Cover for a live brass terminal block on a rail. Datum: rail's front face (u), rail's middle (v), block's middle (w).

- Brass body: u = 12 to 28, 22 mm along v, 25 mm along w. Two 7.5 mm wire ways run along v at w = ±7.6, u = 19.
- M6 set screws at v = ±6.2 over each way; their tops stand between u = 26.6 and 29.2. They are driven from the front.
- Wires up to 4.8 mm thick, or 6.2 mm over a ferrule's collar, enter at both ends.
- Foot: floor at u = 3.5, centred at v = -1.5, with a rim 33.1 x 25.6 mm and 1.2 high. On each long side a barb, 8 mm long and 0.7 proud, has its catching face at u = 5.5.
- Room: 36 mm along the rail, 44 mm out.
- Finger-safe; no tools to close.
- 50,000 a year.

The hood must snap on, hold the brass and keep fingers off it. PA6 V0 is tough enough for its sides to spring over the barbs. The walls are 1.4 mm and the front 2 mm.

A window in each side, 8.3 mm long, drops over the barb with 0.25 mm to spare at the catching face, so it snaps home even if the sizes vary a little.

Round each screw a chimney with a 7 mm bore reaches down to the brass. It guides the screwdriver and holds the brass down. The bore's mouth is at u = 37.8, so the highest screw lies 8.6 mm deep, beyond a finger. Ties to the side walls stiffen the chimneys, and ribs at the brass's ends stop it sliding.

The wire holes are 8 mm, which clears a ferrule's collar. At the upper end they run on through short collars. Slides form the holes, the collars and the windows; the rest opens along u.

CAD program (CadQuery, mm):

```python
"""Block hood."""

from math import copysign
import cadquery as cq

DRAFT = 0.5
DEEP_DRAFT = 1
SEAT = 0.05  # play beside a part that lies in a moulded seat
SLIDE = 0.15  # play beside a part that slides
ROOT_R = 0.6
BLOCK_W, BLOCK_V, BLOCK_FRONT, BLOCK_FLOOR = 28.5, (-19.5, 16.5), 37, 3.5
HOOD_WALL = 1.4
HOOD_ROOF = 2
BLOCK_RIB_T = 1.6
CHIMNEY_TIE = 5.5
HOOD_CATCH_U = (5.5, 7.5)
HOOD_CATCH_L = 8
HOOD_CATCH_PLAY = 0.25
CHIMNEY_D, CHIMNEY_BORE, CHIMNEY_PROUD = 8.6, 7, 0.8  # round each screw
FUNNEL_D, FUNNEL_BORE, FUNNEL_L = 10.5, 8, 2.5  # round each upper wire
HOOD_MARKER_V, HOOD_MARKER_W, HOOD_MARKER_DEPTH = -10.8, 5.6, 1
HOOD_TAB_V, HOOD_TAB_W, HOOD_TAB_H, HOOD_EYE_V, HOOD_EYE_W = (-18, -9.5), 8, 0.4, (-16.8, -13.2), 5.2
BLOCK_WAY_W = 7.6
BLOCK_SCREWS_V = (6.2, -6.2)
BLOCK_BORE_U = 19
BRASS_U = (12, 28)
BRASS_H = 22


def span(size, middle=0):
    return (middle - size / 2, middle + size / 2)


def pad(v, w, start, end, draft=0, r=0):
    """Extrudes a rectangle (y, z) along x; with draft it narrows from start to end."""
    outline = cq.Sketch().rect(abs(v[1] - v[0]), abs(w[1] - w[0]))
    if r:
        outline = outline.vertices().fillet(r)
    plane = cq.Workplane("YZ", origin=(start, sum(v) / 2, sum(w) / 2))
    return plane.placeSketch(outline).extrude(end - start, taper=draft)


def boss(at, d, start, end, draft=0):
    """A round pad along x at each of a list of points; with draft it narrows from start to end."""
    return cq.Workplane("YZ", origin=(start, 0, 0)).pushPoints(at).circle(d / 2).extrude(end - start, taper=draft)


HOOD_WINDOW_V = span(HOOD_CATCH_L + 2 * SLIDE, sum(BLOCK_V) / 2)

ceiling, ways = BLOCK_FRONT - HOOD_ROOF, span(2 * BLOCK_WAY_W)
screws, wires = [(v, w) for w in ways for v in BLOCK_SCREWS_V], [(w, BLOCK_BORE_U) for w in ways]

# the room's floor is rounded into its walls
room = (
    pad((BLOCK_V[0] + HOOD_WALL, BLOCK_V[1] - HOOD_WALL), span(BLOCK_W - 2 * HOOD_WALL), BLOCK_FLOOR, ceiling, DRAFT)
    .faces(">X")
    .edges()
    .fillet(ROOT_R)
)
hood = pad(BLOCK_V, span(BLOCK_W), BLOCK_FLOOR, BLOCK_FRONT, DRAFT, r=1).cut(room)

# ribs at the brass's ends, and chimneys that stand on it, tied to the sides
for s, end in zip((-1, 1), BLOCK_V):
    rib_v = (s * (BRASS_H / 2 - SEAT), end - s * HOOD_WALL / 2)
    hood = hood.union(pad(rib_v, span(BLOCK_RIB_T), ceiling, BRASS_U[0], DRAFT))
hood = hood.union(boss(screws, CHIMNEY_D + 2 * SLIDE, ceiling, BRASS_U[1], DRAFT))
for v, w in screws:
    tie_w = (w, copysign(BLOCK_W - HOOD_WALL, w) / 2)
    hood = hood.union(pad(span(CHIMNEY_TIE, v), tie_w, ceiling, BRASS_U[1], DRAFT))
hood = hood.union(boss(screws, CHIMNEY_D, BLOCK_FRONT, BLOCK_FRONT + CHIMNEY_PROUD))
hood = hood.cut(boss(screws, CHIMNEY_BORE, BLOCK_FRONT + CHIMNEY_PROUD, BRASS_U[1], DRAFT))

funnels = (
    cq.Workplane("ZX", origin=(0, BLOCK_V[1] - HOOD_WALL / 2, 0))
    .pushPoints(wires)
    .circle(FUNNEL_D / 2)
    .extrude(FUNNEL_L + HOOD_WALL / 2, taper=2 * DEEP_DRAFT)
)
wire_bores = (
    cq.Workplane("ZX", origin=(0, BLOCK_V[0], 0))
    .pushPoints(wires)
    .circle(FUNNEL_BORE / 2)
    .extrude(BLOCK_V[1] + FUNNEL_L - BLOCK_V[0])
)
hood = hood.union(funnels).cut(wire_bores)

for w in ways:
    hood = hood.cut(
        pad((BLOCK_V[0], HOOD_MARKER_V), span(HOOD_MARKER_W, w), BLOCK_FRONT, BLOCK_FRONT - HOOD_MARKER_DEPTH)
    )
hood = hood.cut(pad(HOOD_WINDOW_V, span(BLOCK_W), HOOD_CATCH_U[0] - HOOD_CATCH_PLAY, HOOD_CATCH_U[1]))
hood = hood.union(pad(HOOD_TAB_V, span(HOOD_TAB_W), BLOCK_FRONT, BLOCK_FRONT + HOOD_TAB_H, r=1))
hood = hood.cut(pad(HOOD_EYE_V, span(HOOD_EYE_W), *span(2 * HOOD_TAB_H, BLOCK_FRONT), r=ROOT_R))

result = hood
```
